- Lower half of the sealed housing for a pool robot's motor, battery and board. 50,000 a year.
- Datum: pool floor on the pump's axis.
- Lid joint at height 118: a spigot of 54.3 mm radius carries a 108 x 3 O-ring. Six screws on a 62.5 mm radius, and two 5 mm keys.
- Below height 61.5 the cup passes a 51 mm radius hole in the filter and rests on its rim. Bottom face: height 22.
- Inside: a board of 43 mm radius at height 33, on three screws and cut straight 25 mm from the axis, beside the charging pins' well; a curved heat spreader of 50.9 mm radius, from 66 to 113, as close to the wall as possible. It covers 140° and ends 17° before the gland's middle.
- Cable gland M12 at height 92, with an 18 mm nut.
- In the bottom: two 2.4 mm charging pins 8 mm apart, a 4 mm light, a rotary knob, and a screw for the strap of the rubber plug that closes the pins' pocket.
- 0.48 bar from outside; water up to 30 °C.

ABS is tough, moulds accurately and lets a light lens be welded in. With a 3 mm wall the flat bottom sees 0.75 × 0.048 × (46.3/3)² = 9 MPa at full pressure.

The mouth's bore has a radius of 56.6 mm, which leaves the 3 mm cord 2.3 mm. The 23% squeeze comes from the two diameters and not from the screws, which stand outside the ring in ears on a ribbed flange. The core forms this bore, so no parting line crosses the seal.

The wall steps in from 54 to 50 mm radius at height 61.5, and that step rests on the filter. Above it the inside lies 0.2 to 0.6 mm off the heat spreader.

The charging pins sit in a pocket 7 mm deep, under a well for sealing resin. All screw holes in the bottom are blind. One slide forms the gland's flat seat, where the wall is 2 mm.

The model, in CadQuery:

```python
"""Pod cup. Its own X runs through the lead's gland."""

import math
import cadquery as cq

DRAFT = 1
RIB_DRAFT = 0.6
WALL = 3  # of the cup, save at the gland
THIN = 2  # plastic over the blind end of the knob's screw hole
PRESS = 0.08  # the charging pins' holes are half of this under the pins' diameter
BOSS_D, PILOT_D, CLEAR_D = 7, 2.3, 3.2  # for 2.9 thread-forming screws, whose own thread locks them
PILOT_DEPTH = 8.5
SHORT_SCREW = 9.5
KEY_H = 1.5
KEY_D = 5
CUP_KEY_ANGLES = (30, 150)
RIM_Z = 61.5  # top of the filter's rim, on which the cup's step rests
POSTS = 6
POD_Z = 22
POD_STEP_Z = RIM_Z
POD_JOINT_Z = 118
POD_LOW_R, POD_R, POD_FLANGE_R, POD_FLANGE_T = 50, 54.5, 59.5, 4
GROOVE_R = (54.3, 56.6)
POD_SCREW_R, POD_EAR_D, POD_RIB_ANGLES = 62.5, 8, (-21, -5, 5, 21)  # ribs to each side of each screw
GLAND_Z = 92
GLAND_R = 51.9
GLAND_WALL = 2
GLAND_SEAT_D = 18.5
GLAND_D = 12
GLAND_NUT = (18, 5)
BOARD_Z = 33
BOARD_SCREWS = ((-17, 31), (-17, -31), (37, 0))
LED_AT = (-13, 20)
LENS_D = 4
SOCKET_X, SOCKET_SIZE, SOCKET_DEPTH, SOCKET_ROOF = -34, (8, 18), 7, 4.4
CHARGE_PIN_D = 2.4
CHARGE_PIN_Y = 4
RESIN_H = 4.6  # over the socket's roof, where it buries the pins' tails and their soldered joints
CHARGE_PIN_X = SOCKET_X + 0.8  # off the middle, so that the charger goes in one way only
STRAP_X = -8
KNOB_X = 22
KNOB_T = 2.5
KNOB_PIVOT_D = 6
KNOB_PEG_R = 15.5
KNOB_PEG_D = 4.5
FRICTION_GAP = 1.2
SENSOR_ANGLE = 45
GROOVE_Z = POD_JOINT_Z - POD_FLANGE_T
ROOF_Z = (POD_Z + SOCKET_DEPTH, POD_Z + SOCKET_DEPTH + SOCKET_ROOF)
KNOB_WASHER_Z = POD_Z - KNOB_T - FRICTION_GAP
Z_AXIS = ((0, 0, 0), (0, 0, 1))


def tan(degrees):
    return math.tan(math.radians(degrees))


def turned(*corners):
    """The section (radius, height) revolved about Z."""
    return cq.Workplane("XZ").polyline(corners).close().revolve(360, (0, 0, 0), (0, 1, 0))


def prism(length, width, radius, x, root, tip, draft=0):
    """A rectangle round (x, 0), drawn from height root to height tip; with draft it narrows toward the tip."""
    face = cq.Sketch().rect(length, width)
    if radius:
        face = face.vertices().fillet(radius)
    plane = cq.Plane(origin=(x, 0, root), xDir=(1, 0, 0), normal=(0, 0, 1 if tip > root else -1))
    return cq.Workplane(plane).placeSketch(face).extrude(abs(tip - root), taper=draft)


def rod(diameter, root, tip, draft=0):
    """A round boss or hole with that diameter at its tip, and wider by the draft at its root."""
    return turned((0, root), (diameter / 2 + abs(tip - root) * tan(draft), root), (diameter / 2, tip), (0, tip))


def rib(start, end, thickness, root, tip, draft):
    """A rib along X, with that thickness at its tip."""
    grow = 2 * abs(tip - root) * tan(draft)
    return prism(abs(end - start) + grow, thickness + grow, 0, (start + end) / 2, root, tip, draft)


def pilot(mouth, bottom, diameter=PILOT_D):
    """The cored hole of a thread-forming screw, with its lead-in."""
    way, radius = math.copysign(0.4, bottom - mouth), diameter / 2 + 0.03
    return turned((0, mouth), (radius + 0.3, mouth), (radius, mouth + way), (radius - abs(bottom - mouth) * tan(RIB_DRAFT), bottom), (0, bottom))


def pod_ear(tip):
    """Stands out from the flange round a screw, which lies at its origin."""
    return rod(POD_EAR_D, POD_JOINT_Z, tip, DRAFT).union(
        rib(POD_FLANGE_R - POD_SCREW_R - 1.5, 0, POD_EAR_D - 1, POD_JOINT_Z, tip, DRAFT))


def gland_pad():
    """The flat inside the cup on which the gland's nut bears."""
    nut_low, top = GLAND_Z - GLAND_NUT[0] / 2, GLAND_Z + GLAND_NUT[0] / 2 + 1.5
    pad = rib(0, 2 * WALL, 2 * GLAND_SEAT_D, POD_STEP_Z + 1, top, 0.5)
    return pad.translate((GLAND_R - GLAND_WALL + (top - nut_low) * tan(0.5), 0, 0))


def gland_seat(reach):
    """The spot face for the gland's sealing ring, and its hole."""
    seat = cq.Workplane("YZ", origin=(GLAND_R, 0, GLAND_Z))
    hole = seat.circle((GLAND_D + 0.2) / 2).extrude(-GLAND_WALL - 0.5)
    return seat.circle(GLAND_SEAT_D / 2).extrude(reach - GLAND_R).union(hole)


under, ledge, floor, (socket_l, socket_w) = GROOVE_Z, GROOVE_Z - WALL, POD_Z + WALL, SOCKET_SIZE
cup = turned((0, POD_Z), (POD_LOW_R - 0.7, POD_Z), (POD_LOW_R, POD_STEP_Z), (POD_R - 0.5, POD_STEP_Z), (POD_R, ledge), (POD_FLANGE_R - 0.1, ledge),
             (POD_FLANGE_R, POD_JOINT_Z), (GROOVE_R[1] + 0.5, POD_JOINT_Z), (GROOVE_R[1], POD_JOINT_Z - 1), (GROOVE_R[1], GROOVE_Z),
             (POD_R - WALL + 0.6, GROOVE_Z), (POD_R - WALL, GROOVE_Z - 1), (POD_R - WALL - 0.45, POD_STEP_Z + WALL),
             (POD_LOW_R - WALL, POD_STEP_Z + WALL), (POD_LOW_R - WALL - 0.7, floor), (0, floor))
cup = cup.faces("<Z").edges().fillet(3)
cup = cup.edges("%CIRCLE").filter(lambda e: abs(e.radius() - (POD_LOW_R - WALL)) < 0.01).fillet(1.5)
cup = cup.edges(cq.selectors.NearestToPointSelector((0, 0, floor))).fillet(1)

web = (
    cq.Workplane("XZ")
    .polyline([(POD_R - 1, ledge + 1), (POD_FLANGE_R - 0.5, ledge + 1), (POD_FLANGE_R - 0.7, ledge - 2), (POD_R - 1, ledge - 9)])
    .close()
    .extrude(1, both=True)
    .intersect(rib(POD_R - 2, POD_FLANGE_R, 1.4, ledge + 1, ledge - 9, DRAFT))
)
ear = pod_ear(under).translate((POD_SCREW_R, 0, 0))
clearance = rod(CLEAR_D, under, POD_JOINT_Z).translate((POD_SCREW_R, 0, 0))
for k in range(POSTS):
    post_angle = 360 * (k + 0.5) / POSTS
    for angle in POD_RIB_ANGLES:
        cup = cup.union(web.rotate(*Z_AXIS, post_angle + angle))
    cup = cup.union(ear.rotate(*Z_AXIS, post_angle)).cut(clearance.rotate(*Z_AXIS, post_angle))
for angle in CUP_KEY_ANGLES:
    key = rod(KEY_D + 0.2, POD_JOINT_Z, POD_JOINT_Z - KEY_H).translate((POD_SCREW_R, 0, 0))
    cup = cup.cut(key.rotate(*Z_AXIS, angle))

pad = gland_pad().intersect(rod(2 * POD_R - WALL - 1, POD_STEP_Z, POD_JOINT_Z))
cup = cup.union(pad.rotate(*Z_AXIS, SENSOR_ANGLE))
cup = cup.cut(gland_seat(POD_R + 1).rotate(*Z_AXIS, SENSOR_ANGLE))

# the charging socket, sunk in the bottom, with a well for resin over it
well_top = ROOF_Z[1] + RESIN_H + 1
cup = cup.union(prism(socket_l + 2 * WALL - 0.6, socket_w + 2 * WALL - 0.6, 3.7, SOCKET_X, floor, well_top, DRAFT))
cup = cup.cut(prism(socket_l, socket_w, 1, SOCKET_X, POD_Z, ROOF_Z[0], DRAFT))
cup = cup.cut(prism(socket_l + 1, socket_w + 1, 1.5, SOCKET_X, well_top, ROOF_Z[1], DRAFT))
for y in (CHARGE_PIN_Y, -CHARGE_PIN_Y):
    cup = cup.cut(rod(CHARGE_PIN_D - PRESS / 2, *ROOF_Z).translate((CHARGE_PIN_X, y, 0)))
cup = cup.cut(rod(LENS_D + 0.15, POD_Z, floor).translate((*LED_AT, 0)))

# blind bosses: no screw breaks through the wall
cup = cup.union(rod(BOSS_D, floor, POD_Z + PILOT_DEPTH + 0.5, DRAFT).translate((STRAP_X, 0, 0)))
cup = cup.cut(pilot(POD_Z, POD_Z + PILOT_DEPTH - 1.5).translate((STRAP_X, 0, 0)))
cup = cup.union(rod(KNOB_PIVOT_D, POD_Z, KNOB_WASHER_Z, 0.5).translate((KNOB_X, 0, 0)))
cup = cup.union(rod(BOSS_D, floor, KNOB_WASHER_Z + SHORT_SCREW + THIN, DRAFT).translate((KNOB_X, 0, 0)))
cup = cup.cut(pilot(KNOB_WASHER_Z, KNOB_WASHER_Z + SHORT_SCREW).translate((KNOB_X, 0, 0)))
cup = cup.union(rod(KNOB_PEG_D, POD_Z, POD_Z - KNOB_T).translate((KNOB_X + KNOB_PEG_R, 0, 0)))
for x, y in BOARD_SCREWS:
    cup = cup.union(rod(BOSS_D - 0.6, floor, BOARD_Z, DRAFT).translate((x, y, 0)))
    cup = cup.cut(pilot(BOARD_Z, BOARD_Z - PILOT_DEPTH).translate((x, y, 0)))

result = cup.rotate(*Z_AXIS, -SENSOR_ANGLE)
```
